Please give the index and ring fingertips of a prosthetic hand a surface that holds a pen, a cup or a coin. The finger presses with about 10 N and must stand 20 N.

The fingertip is painted nylon, printed, and ends 44.5 mm from the joint's axis. With z from that axis and y toward the back of the hand, its palm side lies at y = -4.5 at z = 19, -7.1 at z = 30 and -8.8 at z = 39; there it is 11.2, 11 and 10.4 mm wide. A recess can be printed to suit your part, but its edges must not become thin fins. Expect skin grease, dust and splashes. 400 a year, in a small tool.

Small objects are held better by a soft pad that gives a little than by a thin coating. This one is about 4 mm thick in the middle, in NBR, which stands grease.

The outline is an oval 18.6 mm long and 8.9 mm wide, with its widest part toward the tip, where a pinch happens. It leaves a border of nylon on both sides of the 11 mm finger. The face follows the fingertip and stands 0.3 mm proud, so the rubber touches first.

The back is a flat plane that leans by 11 degrees, about as the finger curves, so the thickness stays nearly even and the bond is a simple flat one. Over its lowest 2.3 mm the pad narrows by 1.2 mm all round. The nylon beside it can then thicken toward the floor of its recess.

It is pressed in a small two-part tool, parted where this bevel ends, the pad's widest outline. Both halves open without an undercut.

The part in CadQuery (millimetres):

```python
"""Tip pad."""

import math
import cadquery as cq

PAD_PROUD = 0.3
TIP_SHAPE = ((0, 6.4, -2.6, 10.2), (0.2, 6, -3.2, 8.6), (0.42, 5.6, -4.6, 6.4), (0.68, 5.5, -7.4, 3), (0.88, 5.2, -9.2, -0.4))  # share of the length, half width, front, back
TIP_PAD_L = {48.5: 20.2, 44.5: 18.6, 37.5: 15.2}
TIP_PAD_HALF, TIP_PAD_LEAN = 4.4, 11
TIP_PAD = ((0, 1), (0.6, 0.93), (0.95, 0.65), (1, 0.3), (0.68, 0.07), (0, 0))  # half of its outline, in shares of its half width and length
TIP_PAD_BEVEL, TIP_PAD_BEVEL_H = 1.2, 2.3


def oval(plane, height, half):
    """A smooth outline, symmetric about u = 0."""
    points = [*half, *((-u, v) for u, v in half[-2:0:-1])]
    return cq.Wire.assembleEdges([cq.Edge.makeSpline([plane.toWorldCoords((u, v, height)) for u, v in points], periodic=True)])


def even(rows, count):
    """Rows at even steps, on curves that pass through the given ones and never overshoot them."""
    steps = [math.hypot(b[0] - a[0], max(abs(v - u) for u, v in zip(a[1:5], b[1:5]))) for a, b in zip(rows, rows[1:])]
    rates = [[(v - u) / h for u, v in zip(a, b)] for a, b, h in zip(rows, rows[1:], steps)]
    slopes = [rates[0], *([2 * p * q / (p + q) if p * q > 0 else 0 for p, q in zip(a, b)] for a, b in zip(rates, rates[1:])), rates[-1]]
    out = []
    for i in range(count):
        s, k = i * sum(steps) / (count - 1), 0
        while k < len(steps) - 1 and s > steps[k]:
            s, k = s - steps[k], k + 1
        t, h = s / steps[k], steps[k]
        out.append(tuple((1 + 2 * t) * (1 - t) ** 2 * a + t * (1 - t) ** 2 * h * p + t * t * (3 - 2 * t) * b + t * t * (t - 1) * h * q for a, b, p, q in zip(rows[k], rows[k + 1], slopes[k], slopes[k + 1])))
    return out


def section(row, around):
    """Points at even steps round a row's outline, from the middle of its +y side."""
    z, x0, x1, y0, y1, front, back = row
    centre, mid, half, deep = (x0 + x1) / 2, (y0 + y1) / 2, (x1 - x0) / 2, (y1 - y0) / 2

    def outside(x, y):
        n = back if y > mid else front
        return abs((x - centre) / half) ** n + abs((y - mid) / deep) ** n > 1

    fine = []
    for k in range(241):
        dx, dy, low, high = -half * math.sin(k * math.pi / 120), deep * math.cos(k * math.pi / 120), 0, 2
        for _ in range(18):
            r = (low + high) / 2
            low, high = (low, r) if outside(centre + r * dx, mid + r * dy) else (r, high)
        fine.append((centre + r * dx, mid + r * dy))
    run = [0]
    for a, b in zip(fine, fine[1:]):
        run.append(run[-1] + math.dist(a, b))
    points, i = [], 0
    for k in range(around):
        s = run[-1] * k / around
        while run[i + 1] <= s:
            i += 1
        t = (s - run[i]) / (run[i + 1] - run[i])
        points.append(cq.Vector(*(a + (b - a) * t for a, b in zip(fine[i], fine[i + 1])), z))
    return points


def skin(rows, wall=0.0, count=14, around=24):
    """The smooth solid through the rows, a wall's thickness further in."""
    grid, wires, step = [section(row, around) for row in even(rows, count)], [], around // 4
    grid[1:-1] = [[(a + b * 4 + c) / 6 for a, b, c in zip(*rings)] for rings in zip(grid, grid[1:], grid[2:])]
    for i, ring in enumerate(grid):
        below, above = grid[max(i - 1, 0)], grid[min(i + 1, count - 1)]
        normals = [(ring[(k + 1) % around] - ring[k - 1]).cross(above[k] - below[k]).normalized() for k in range(around)]
        lift = -wall * sum(n.z for n in normals) / around
        points = 2 * [p + cq.Vector(0, 0, lift) - cq.Vector(n.x, n.y, 0) * ((wall + lift * n.z) / (1 - n.z ** 2)) for p, n in zip(ring, normals)]

        def way(k):
            return ((points[k + 1] - points[k - 1]) * 8 - points[k + 2] + points[k - 2]) / 12

        wires.append(cq.Wire.assembleEdges([
            cq.Edge.makeSpline(points[k:k + step + 1], tangents=[way(k), way(k + step)], parameters=list(range(step + 1)), scale=False)
            for k in range(step // 2, around, step)
        ]))
    return cq.Solid.makeLoft(wires)


def tip_rows(length):
    """A shorter fingertip curls less far toward the palm."""
    lag = 7 * (1 - length / max(TIP_PAD_L))
    return [(share * length, -half, half, front + lag * share ** 2, back + lag * share ** 2, 2.7, 2.4) for share, half, front, back in TIP_SHAPE]


def tip_skin(length, wall=0.0):
    rows = tip_rows(length)
    z, _, half, front, back = rows[-1][:5]
    for f in (0.85, 0.55, 0.16):
        rise = (length - z) * math.sqrt(1 - f * f)
        y, deep = (front + back) / 2 - 0.25 * rise, f * (back - front) / 2
        rows.append((z + rise, -half * f ** 0.85, half * f ** 0.85, y - deep, y + deep, 2 + 0.7 * f, 2 + 0.4 * f))
    return skin(rows, wall, 34, 16)


def tip_pad_floor(length):
    """The plane that a fingertip's pad is bonded on, from the pad's upper end; its z looks out of the finger."""
    lean = math.radians(TIP_PAD_LEAN)
    return cq.Plane(
        origin=(0, -6.6 + 7 * (1 - length / max(TIP_PAD_L)), length - 1),
        xDir=(1, 0, 0),
        normal=(0, -math.cos(lean), -math.sin(lean)),
    )


def tip_pad_room(length):
    floor, wires = tip_pad_floor(length), []
    for height, inset in ((0, TIP_PAD_BEVEL), (TIP_PAD_BEVEL_H, 0), (8, 0)):
        long, half = TIP_PAD_L[length] - 2 * inset, TIP_PAD_HALF - inset
        wires.append(oval(floor, height, [(u * half, -inset - v * long) for u, v in TIP_PAD]))
    return cq.Solid.makeLoft(wires, True)


def make_tip_pad(length):
    room = cq.Workplane(obj=tip_pad_room(length))
    return cq.Workplane(obj=tip_skin(length, -PAD_PROUD)).intersect(room)


_, medium, _ = TIP_PAD_L

result = make_tip_pad(medium)
```
